Under the tail of a cargo drone sits an emergency stop button, used while people work on the aircraft. Slings and boxes are handled just ahead of it and must not press it by accident.

Requirements, from the button's axis and the hull's skin:
- The button's collar is 20 across and 5 high and stands on the skin. Its head is 30 across and ends 27 from the skin.
- It is pressed with a thumb and released by a twist, so fingers must reach the head's sides.
- A selector switch with a 20 mm collar sits 38 to one side and must stay usable.
- The skin is 3 mm plastic. No further holes in it, please.
- Rain, salt air, knocks by hand.
- 60 a year.

A ring closed right down to the skin would protect the button best, but then nobody could twist it free. So I keep two cheeks of a ring and leave a 24 mm opening between them on both sides for the fingers. Mounted with the cheeks fore and aft, the guard puts one of them between the button and the cargo.

The cheeks are 30 high, 3 mm more than the head, so by themselves they would stop a flat box, or a sling stretched fore and aft. But a strap less than 24 mm wide lying crosswise, or a box's edge or corner, would slip between them and press the button. So a rim 12 mm high joins the cheeks into a closed ring, from 30 to 42 mm off the skin. Straps and edges land on the rim. A box's square corner dips at most 41 / 2.83 = 14.5 mm into its rounded mouth, 41 across, and the head lies 15 mm down. A thumb still presses the head through the rim, and the fingers reach the head's sides through the openings under it. Inside, the cheeks measure 39 across, which leaves 4.5 mm round the head. The outside of 44 stays 6 mm clear of the switch's collar.

A 2.5 mm base ring with a 20.6 hole fits round the button's collar. It centres the guard and gives a flat face for glue, so the skin needs no more holes. The curved top edges are rounded by 1 mm.

Sixty a year in one piece suits printed PA12.

The part in CadQuery (millimetres):

```python
"""Stop guard."""

import cadquery as cq

STOP_COLLAR = 20
STOP_GUARD = (44, 2.5, 30, 24)  # two cheeks keep cargo and slings off the button: diameter, wall, height, and the gap for the fingers
STOP_RIM = 12  # height of the rim that joins the cheeks, so that no strap or edge slips between them


def washer(bore, d, thick):
    return cq.Workplane("XY").circle(d / 2).circle(bore / 2).extrude(thick)


d, wall, high, gap = STOP_GUARD
guard = (
    washer(d - 2 * wall, d, high + STOP_RIM)
    .cut(cq.Workplane("XY").box(gap, 2 * d, high, centered=(True, True, False)))
    .union(washer(STOP_COLLAR + 0.6, d, wall))
    .faces(">Z")
    .edges("%CIRCLE")
    .fillet(1)
)

result = guard
```
